An 18 g motor sits in the plastic sleeve of a toy drive and must be held forward by about 10 N, yet come out by hand without tools. Measure forward from the rear face of its end cap and outward from its axis. The cap is 15.1 mm over its flats; on one flat a terminal block rises to 9.15. A D-shaped boss, 9.6 mm across with its flat at 3.7 on the side away from that block, stands 2 mm out at the back. Solder tags begin 5.5 mm to each side of the centre line and must stay free. The sleeve has a hook on each flat side, 4.2 mm wide. Its catching face is 20.1 forward, with a slot from 8.7 to 10.6 outward under the lip. Toy rules bar restricted phthalates. Volume: 2,000,000 a year, used indoors up to 40 °C.

Elastic pull suits this better than a rigid clip, since it takes up the motor's length tolerance. TPU stretches without any plasticiser. It is injection moulded as a U, its legs splayed 2° to draw off the tool. The windows form on pads that the soft legs strip over, so there are no slides.

From the inside of the back to the front edge of each window is 19.1 mm, 1.0 short of the hook's face. That is about 5% of stretch; the pull itself is to be tested. At 1.2 mm thick, the legs slip easily into the 1.9 mm slot.

The legs are 8.4 mm wide beside the tags and leave them free. They widen to 11 mm at the ends, so 3 mm of material remains on each side of a 5 mm window. The back swells to 13.2 mm round the D-shaped hole. One leg stands 0.4 mm further out, for the terminal block.

The model, in CadQuery:

```python
"""Strap, drawn unstretched: z forward along the legs from the inside of the back, 0.4 ahead of the cap's rear face; x outward from the motor's axis, the terminal block at -x.
MOTOR_SEAT, HOOK_STEM, STRAP_STEP, STRAP_TIP and STRAP_MARK_Y count forward from the drive's output axis, which lies 52 ahead of the cap's rear face."""

from math import radians, sqrt, tan
import cadquery as cq

DRAFT = 1
MOTOR_SEAT = -27
HOOK_TOP = 11.5
HOOK_STEM = -31.9
STRAP_T, STRAP_W, STRAP_END_W, STRAP_BEND_R, STRAP_SPLAY = 1.2, 8.4, 11, 4, 2
STRAP_STEP, STRAP_TIP, STRAP_TIP_CROWN = -39, -29.7, 0.5
STRAP_NEAR, STRAP_FAR = 8.6, 9  # inner faces of the legs at the bends; the far one lies over the terminal block
STRAP_WINDOW_L, STRAP_WINDOW_W = 4.3, 5
STRAP_EYE_D, STRAP_EYE_L, STRAP_HOLE_PLAY, STRAP_CORNER_R = 13.2, 19, 0.3, 0.5
STRAP_MARK_D, STRAP_MARK_DEPTH, STRAP_MARK_Y = 4.6, 0.08, -41  # round ejector marks on the bends and the legs
STRAP_SQUEEZE, STRAP_BITE = 0.4, 0.6
CAN_L = 20
CAP_L = 5
CAP_BOSS_D = 9.6
CAP_BOSS_FLAT = 3.7
CAP_REAR = CAN_L + CAP_L
STRAP_BACK = MOTOR_SEAT - CAP_REAR + STRAP_SQUEEZE
STRAP_WINDOW_Z = HOOK_STEM - STRAP_BITE - STRAP_WINDOW_L / 2 - STRAP_BACK


def slope(angle):
    return tan(radians(angle))


def cap_boss(play=0):
    """The D-shaped boss on the motor's end cap."""
    r, flat = (CAP_BOSS_D + play) / 2, CAP_BOSS_FLAT + play / 2
    y = sqrt(r**2 - flat**2)
    return cq.Workplane("XY").moveTo(flat, -y).threePointArc((-r, 0), (flat, y)).close()


def strap_side_of(grow):
    """All that lies inside the U, seen edge on; grow moves its face outward."""
    length = STRAP_TIP + 2 * STRAP_TIP_CROWN - STRAP_BACK
    out, back = (length - STRAP_BEND_R) * slope(STRAP_SPLAY), (STRAP_BEND_R + grow) * slope(STRAP_SPLAY)
    near, far = STRAP_NEAR + grow, STRAP_FAR + grow
    points = [(back - far, -grow), (near - back, -grow), (near + out, length), (-far - out, length)]
    side = cq.Sketch().polygon(points + points[:1]).vertices("<Y").fillet(STRAP_BEND_R + grow)
    return cq.Workplane("XZ").placeSketch(side).extrude(STRAP_EYE_D, both=True)


def strap_windows():
    return (
        cq.Workplane("XY")
        .box(2 * HOOK_TOP, STRAP_WINDOW_W, STRAP_WINDOW_L)
        .edges("|X")
        .fillet(STRAP_CORNER_R / 2)
        .translate((0, 0, STRAP_WINDOW_Z))
    )


def make_strap():
    step, tip = STRAP_STEP - STRAP_BACK, STRAP_TIP - STRAP_BACK

    # the legs, with their widened ends
    waist, end = STRAP_W / 2, STRAP_END_W / 2
    edge = [
        (waist - step * slope(DRAFT) / 2, -2 * STRAP_T),
        (waist + step * slope(DRAFT) / 2, step - STRAP_T / 2),
        (end - (tip - step) * slope(DRAFT), step),
        (end, tip),
    ]
    widths = (
        cq.Workplane("YZ")
        .polyline(edge)
        .threePointArc((0, tip + STRAP_TIP_CROWN), (-end, tip))
        .polyline([(-y, z) for y, z in reversed(edge[:-1])], includeCurrent=True)
        .close()
        .extrude(HOOK_TOP, both=True)
        .edges(cq.selectors.BoxSelector((-1, -STRAP_END_W, step - STRAP_T), (1, STRAP_END_W, step + STRAP_T)))
        .fillet(STRAP_CORNER_R)
    )
    # the back swells round the cap's boss
    eye = (
        cq.Workplane("XY", origin=(0, 0, -2 * STRAP_T))
        .ellipse(STRAP_EYE_L / 2, STRAP_EYE_D / 2)
        .extrude(2 * STRAP_T + STRAP_BEND_R)
    )
    widths = widths.union(eye)

    marks = (
        cq.Workplane("YZ")
        .center(0, STRAP_MARK_Y - STRAP_BACK)
        .circle(STRAP_MARK_D / 2)
        .extrude(HOOK_TOP, both=True)
    )
    for side, leg in ((1, STRAP_NEAR), (-1, STRAP_FAR)):
        bend = cq.Plane(origin=(side * (leg - STRAP_BEND_R), 0, STRAP_BEND_R), xDir=(0, 1, 0), normal=(side, 0, -1))
        marks = marks.union(cq.Workplane(bend).circle(STRAP_MARK_D / 2).extrude(STRAP_BEND_R + 2 * STRAP_T))
    marks = marks.cut(strap_side_of(STRAP_T - STRAP_MARK_DEPTH))

    return (
        strap_side_of(STRAP_T)
        .cut(strap_side_of(0))
        .intersect(widths)
        .cut(cap_boss(STRAP_HOLE_PLAY).extrude(STRAP_BEND_R, both=True))
        .cut(strap_windows())
        .cut(marks)
    )


result = make_strap()
```
